This is the top of a robotic pool cleaner, which the owner swings open to lift out the filter; it lies in the sun and in chlorinated water, and 15 m³/h leaves upward through its rear. In mm from the middle (x), front axle (y) and floor (z), its side seams pass half width 137 at y 90, z 191; 133 at y 150, z 215.5; 111 at y 250, z 234; and 80 at y 278, z 236. Its front edge follows the nose cover from y 90, z 191 through y 88, z 205 and y 84, z 219 to y 75.5, z 232, and on up to the crown at about y 75. It turns through 100 degrees on fixed 4 mm pins at y 284, z 235, in 6 mm gaps centred on x ±44; carries a latch bar on 3 mm pins at y 70, z 230, outside hooks that end at x ±37, whose leaf spring bears at x 2 to 8 and, when free, reaches back to y 75.7; and takes a duct liner on four screws at x ±58, y 145 and 205, seated at z 226. We build 60,000 a year, and nothing may stand above z 280.

Sun decides the material: ASA keeps its colour and toughness outdoors better than ABS. The lid is a 2.5 mm moulded shell parted along the seam, with its crown at about z 250.

The outlet is two rows of twelve slots, 5 mm wide and about 18 mm long, some 21 cm² in all. At 4.2 litres a second the water leaves at 2 m/s. The slots lie in a shallow channel 100 mm wide.

Two 5 mm knuckles fit the 6 mm hinge gaps. Their 4.55 mm holes turn freely on the fixed pins. The latch lugs at x ±42 have 3 mm holes instead, which grip the latch's grooved pins. Side cores form both sets. A small tab gives the latch's leaf spring something to push against.

Four bosses hang down to z 226 for the liner's screws. Two 2.5 mm holes let trapped air out as the robot sinks.

The part in CadQuery (millimetres):

```python
"""Lid."""

import math
import cadquery as cq

DRAFT = 0.6  # degrees, on hidden walls, ribs and bosses
SKIN = 2.5  # wall of the covers
SCREW_PILOT = 3.3
SCREW_BOSS = 8.6
PIN_EYE = 4.55
SMALL_PIN = 3
LID_EDGE = [(93, 170), (90, 191), (88, 205), (84, 219), (75.5, 232), (74, 260)]  # y, z
AIR_HOLE = 2.5
LID_AIR = (35, 200)
LID_ROWS = [(62, 139, 177, 236, 0), (90, 137, 191, 241, 0), (120, 136, 205, 244, 0), (150, 133, 215.5, 246.5, 0), (190, 127, 225, 248.5, 0), (225, 119, 231, 250, 2),
            (250, 111, 234, 250.5, 4), (266, 99, 235.5, 250, 4.5), (278, 80, 236, 248.5, 4.5)]
LID_REAR, CHANNEL_HALF = 277, 50
GRILLE_PITCH, GRILLE_SLOT, GRILLE_SLOTS, GRILLE_ROWS = 7, 5, 12, [(226, 244), (246.5, 264)]
TICK_PITCH, TICKS = 15.5, 8
HINGE_X = 44
HINGE_Y = 284
HINGE_Z = 235
KNUCKLE = 5
WELL_Z = 226
LINER_SCREWS = [(x, y) for x in (-58, 58) for y in (145, 205)]
LATCH_TOP = 238
HOOK_X = 33
PIVOT_Y = 70
PIVOT_Z = 230
LEAF_TIP = 8
LEAF_Y = 75.7


def tan(degrees):
    return math.tan(math.radians(degrees))


def across(x, y=0, z=0):
    """The workplane square to the axles through a point; a sketch on it is in y and z."""
    return cq.Workplane("YZ", origin=(x, y, z))


def turned(profile, origin):
    """The profile (radius, height) revolved about the vertical through the origin."""
    return cq.Workplane("XZ", origin=origin).polyline(profile).close().revolve(360, (0, 0, 0), (0, 1, 0))


def peg(diameter, origin, height, draft=DRAFT):
    """An upright peg; a positive draft narrows it on the way up."""
    return turned([(0, 0), (diameter / 2, 0), (diameter / 2 - height * tan(draft), height), (0, height)], origin)


def pilot(origin, depth, diameter=SCREW_PILOT, draft=DRAFT):
    """A hole going up from its mouth at the origin, with a lead-in."""
    r, taper = diameter / 2, tan(draft)
    return turned([(0, -1), (r + 0.55, -1), (r + 0.55, 0), (r + 5 * taper, 0.6), (r + (5.6 - depth) * taper, depth), (0, depth)], origin)


def wedge(x, thick, top, way=-1):
    """A long plate at x: thick at the height top, and thicker by the draft below it (way -1) or above it (way 1)."""
    near, far = thick / 2, thick / 2 + 90 * tan(0.5)
    section = [(x - near, top), (x + near, top), (x + far, top + way * 90), (x - far, top + way * 90)]
    return cq.Workplane("XZ").polyline(section).close().extrude(-400)


def rounded(work, width, length, radius):
    """A rectangle with round corners, centred on the workplane."""
    w, h, r = width - 2 * radius, length - 2 * radius, radius
    return (
        work.moveTo(-w / 2, -length / 2)
        .hLine(w).tangentArcPoint((r, r))
        .vLine(h).tangentArcPoint((-r, r))
        .hLine(-w).tangentArcPoint((-r, -r))
        .vLine(-h).tangentArcPoint((r, -r))
        .close()
    )


def grille_slot(x, y0, y1):
    """A slot of the grille, widening upward."""
    grow = 20 * tan(1)
    lower = rounded(cq.Workplane("XY", origin=(x, (y0 + y1) / 2, 238)), GRILLE_SLOT, y1 - y0, 1.5)
    return rounded(lower.workplane(offset=20), GRILLE_SLOT + 2 * grow, y1 - y0 + 2 * grow, 1.5 + grow).loft(ruled=True)


def between(rows, at, keys=None):
    """The row at that key, on smooth curves through the given rows that never overshoot them. The key is a row's first number, unless keys are given."""
    keys = keys or [r[0] for r in rows]
    rates = [[(v - u) / (q - p) for u, v in zip(a, b)] for a, b, p, q in zip(rows, rows[1:], keys, keys[1:])]
    slopes = [rates[0], *([2 * p * q / (p + q) if p * q > 0 else 0 for p, q in zip(a, b)] for a, b in zip(rates, rates[1:])), rates[-1]]
    k = min(max(sum(key <= at for key in keys) - 1, 0), len(rows) - 2)
    h = keys[k + 1] - keys[k]
    t = (at - keys[k]) / h
    return [(1 + 2 * t) * (1 - t) ** 2 * a + t * (1 - t) ** 2 * h * p + t * t * (3 - 2 * t) * b + t * t * (t - 1) * h * q for a, b, p, q in zip(rows[k], rows[k + 1], slopes[k], slopes[k + 1])]


def arch(half, steps, floor):
    """A closed section: a spline through the points of its +x half (from the middle outward) and their mirror images, closed down to the height floor."""
    points = [cq.Vector(-x, y, z) for x, y, z in half[:0:-1]] + [cq.Vector(*p) for p in half]
    back = [points[-1], *(cq.Vector(p.x, p.y, floor) for p in (points[-1], points[0])), points[0]]
    top = cq.Edge.makeSpline(points, parameters=[-s for s in steps[:0:-1]] + steps)
    return cq.Wire.assembleEdges([top, *(cq.Edge.makeLine(a, b) for a, b in zip(back, back[1:]))])


def lid_height(x, y, inset=0.0):
    def top(x, y):
        _, half, seam, crown, channel = between(LID_ROWS, y)
        u, edge = abs(x) / half, min(max((abs(x) - CHANNEL_HALF + 6) / 10, 0), 1)
        return crown - (crown - seam) * (0.17 * u ** 2 + 0.83 * u ** 5.2) - channel * (1 - edge * edge * (3 - 2 * edge))
    return top(x, y) - inset * math.sqrt(1 + (top(x + 0.5, y) - top(x - 0.5, y)) ** 2 + (top(x, y + 0.5) - top(x, y - 0.5)) ** 2)


def lid_hull(inset):
    """The lid as one smooth body, inset below its outer face. It runs on a little past the seam."""
    sections = []
    for k in range(25):
        y = LID_ROWS[0][0] + (LID_ROWS[-1][0] + 2 - inset / 4 - LID_ROWS[0][0]) * k / 24
        half = between(LID_ROWS, y)[1] + 5 - inset / 3
        places = [0, 18, 32, 40, 44.5, 49, 53.5, 58, *(58 + (half - 58) * f for f in (0.12, 0.3, 0.5, 0.7, 0.86, 1))]
        sections.append(arch([(x, y, lid_height(x, y, inset)) for x in places], [*places[:8], 65, 76, 88, 100, 110, 118], 140 - inset))
    return cq.Workplane(obj=cq.Solid.makeLoft(sections))


def lid_trim():
    """The lid's outline from the side."""
    seam = [(y, z) for y, _, z, _, _ in LID_ROWS[1:]]
    side = across(-200).spline(seam)
    for y, z in [(300, seam[-1][1]), (300, LID_EDGE[-1][1]), *LID_EDGE[:1:-1]]:
        side = side.lineTo(y, z)
    return side.close().extrude(400)


def behind_lid(inset):
    """What lies behind the lid's leaning rear wall."""
    return across(-200).polyline([(LID_REAR - inset + 2.4, 224), (LID_REAR - inset - 6.8, 270), (320, 270), (320, 224)]).close().extrude(400)


def lid_body(inset):
    return lid_hull(inset).cut(behind_lid(inset))


lug = (
    across(HOOK_X - 1)
    .polyline([(PIVOT_Y - 6, LATCH_TOP - 3), (PIVOT_Y - 0.5, LATCH_TOP - 3), (PIVOT_Y + 1, PIVOT_Z + 3.6), (74.9, PIVOT_Z + 3.6), (75.5, 236.4), (90, 238), (89.5, 235),
               (PIVOT_Y + 3, PIVOT_Z - 3.6), (PIVOT_Y - 3, PIVOT_Z - 3.6), (PIVOT_Y - 6, PIVOT_Z + 2)])
    .close()
    .extrude(20)
    .intersect(wedge(HOOK_X + 9, 3.6, PIVOT_Z - 5, 1))
)
knuckle = (
    across(HINGE_X - 10)
    .polyline([(274.4, 242.5), (275.6, 236), (HINGE_Y - 4.2, 236), (HINGE_Y - 4, HINGE_Z - 4.3), (HINGE_Y + 4.3, HINGE_Z - 4.3), (HINGE_Y + 4.3, HINGE_Z + 4.3)])
    .close()
    .extrude(20)
    .edges("|X").edges("<Z or >Y").fillet(4)
    .intersect(wedge(HINGE_X, KNUCKLE, HINGE_Z - 5, 1))
    .intersect(wedge(HINGE_X, KNUCKLE, HINGE_Z + 7))
)

# tab for the latch's spring
tab_grow = 2 * 5.5 * tan(DRAFT)
tab = (
    cq.Workplane("XY", origin=(LEAF_TIP - 2, LEAF_Y + 0.1, PIVOT_Z + 2))
    .rect(8, 4.2)
    .workplane(offset=5.5)
    .rect(8 + tab_grow, 4.2 + tab_grow)
    .loft(ruled=True)
)

lid = lid_body(0).cut(lid_body(SKIN)).union(tab).intersect(lid_trim())

for at in LINER_SCREWS:
    lid = lid.union(peg(SCREW_BOSS - 0.6, (*at, WELL_Z), lid_height(*at, SKIN / 2) - WELL_Z, -DRAFT))
for body in (lug, knuckle):
    lid = lid.union(body).union(body.mirror("YZ"))

slots = cq.Workplane("XY")
for k in range(GRILLE_SLOTS):
    for row in GRILLE_ROWS:
        slots.add(grille_slot((k - (GRILLE_SLOTS - 1) / 2) * GRILLE_PITCH, *row))

ticks = cq.Workplane("XY")
front = cq.Workplane("XY", origin=(0, 60, 220)).box(140, 14.9, 50, centered=(True, False, False))
for k in range(TICKS):
    x = (k - (TICKS - 1) / 2) * TICK_PITCH
    tick = across(x - 0.7).polyline([(70, lid_height(x, 70) - 1), (98, lid_height(x, 98) + 0.2), (98, 260), (70, 260)]).close().extrude(1.4)
    ticks.add(tick.cut(front))

holes = cq.Workplane("XY")
air = peg(AIR_HOLE, (*LID_AIR, 238), 20, -1)
holes.add(air).add(air.mirror("YZ"))
for at in LINER_SCREWS:
    holes.add(pilot((*at, WELL_Z), lid_height(*at, SKIN + 1) - WELL_Z))
holes.add(across(-60, PIVOT_Y, PIVOT_Z).circle(SMALL_PIN / 2).extrude(120))
holes.add(across(-60, HINGE_Y, HINGE_Z).circle(PIN_EYE / 2).extrude(120))

lid = lid.cut(slots).cut(ticks).cut(holes)

result = lid
```
